Design the first gear of a robot's drive: the one on the motor shaft. 500 a year.

Measure from the motor's mounting face, along the shaft. The shaft is 3.175 mm across and 15 mm long, with a flat 1.2 mm from its axis from 3 mm outward. The motor's pilot stands 2 mm proud of the face.

The mating wheel has 82 teeth of module 0.5 and 20 degrees. Its axis is 24.75 mm away and its teeth lie from 9.5 to 13.5 mm. The pinion is fitted to the motor first, and the gear case, whose hole is 13 mm across, is then slipped over it.

Peak torque is 0.233 N m for five seconds, and speed reaches 28,300 rpm in both directions. It runs in gear grease.

The centre distance asks for 2 × 24.75/0.5 − 82 = 17 teeth, about the fewest that 20 degree teeth allow without undercut. Peak torque puts 0.233/0.00425 = 55 N on them, about 90 MPa at the root over the 4 mm in mesh. Bending is easy; wear at this speed is the concern, so I use 16MnCr5 and case-harden the teeth.

The teeth are 6 mm wide, 1 mm past the wheel on each side, so small errors in setting don't matter. Behind them is a hub for an M3 set screw, which bears on the shaft's flat and drives both ways. The hub is 7.2 mm across, just under the teeth's 7.25 mm root, so the hob just clears it. Only the teeth are hardened, which leaves the thread alone. The bore is ground to 3.2 mm after hardening. At 9.5 mm over the tips, the pinion passes the 13 mm hole.

The model, in CadQuery:

```python
"""Motor pinion. z = 0 is the teeth's outer end, 14.5 mm from the motor's mounting face; z runs toward the motor."""

import math
import cadquery as cq


def polar(radius, degrees):
    return radius * math.cos(math.radians(degrees)), radius * math.sin(math.radians(degrees))


PINION_TEETH = 17
FINE = 0.5
BACKLASH = 0.04
MOTOR_PINION_W = 6
MOTOR_PINION_BORE = 3.2
PINION_HUB_D = 7.2
MOTOR_PINION_L = 11.4
SET_SCREW_Z = 8.7


def gear_outline(module, teeth):
    """Involute teeth of 20 degrees, one of them on +X."""
    pitch = module * teeth / 2
    base, tip, root = pitch * math.cos(math.radians(20)), pitch + module, pitch - 1.25 * module
    involute = lambda r: math.tan(math.acos(base / r)) - math.acos(base / r)
    half = lambda r: math.degrees((math.pi * module / 2 - BACKLASH) / (2 * pitch) + involute(pitch) - involute(max(r, base)))
    foot = max(base, root)
    at = lambda r, side, k: polar(r, 360 * k / teeth + side * half(r))
    outline = cq.Workplane("XY").moveTo(*at(root, -1, 0))
    for k in range(teeth):
        if k > 0:
            outline = outline.lineTo(*at(root, -1, k))
        if foot > root:
            outline = outline.lineTo(*at(foot, -1, k))
        outline = (
            outline.threePointArc(at(pitch, -1, k), at(tip, -1, k))
            .lineTo(*at(tip, 1, k))
            .threePointArc(at(pitch, 1, k), at(foot, 1, k))
        )
        if foot > root:
            outline = outline.lineTo(*at(root, 1, k))
    return outline.close()


def bore_mouths(gear, bore):
    return gear.edges().filter(
        lambda e: e.geomType() == "CIRCLE" and e.IsClosed() and math.isclose(e.radius(), bore / 2, abs_tol=1e-6)
    )


gear = (
    gear_outline(FINE, PINION_TEETH)
    .extrude(MOTOR_PINION_W)
    .union(cq.Workplane("XY").circle(PINION_HUB_D / 2).extrude(MOTOR_PINION_L))
    .cut(cq.Workplane("XY").circle(MOTOR_PINION_BORE / 2).extrude(MOTOR_PINION_L))
)
gear = bore_mouths(gear, MOTOR_PINION_BORE).chamfer(0.3)
gear = gear.cut(cq.Workplane("YZ").center(0, SET_SCREW_Z).circle(1.5).extrude(PINION_HUB_D))  # M3

result = gear
```
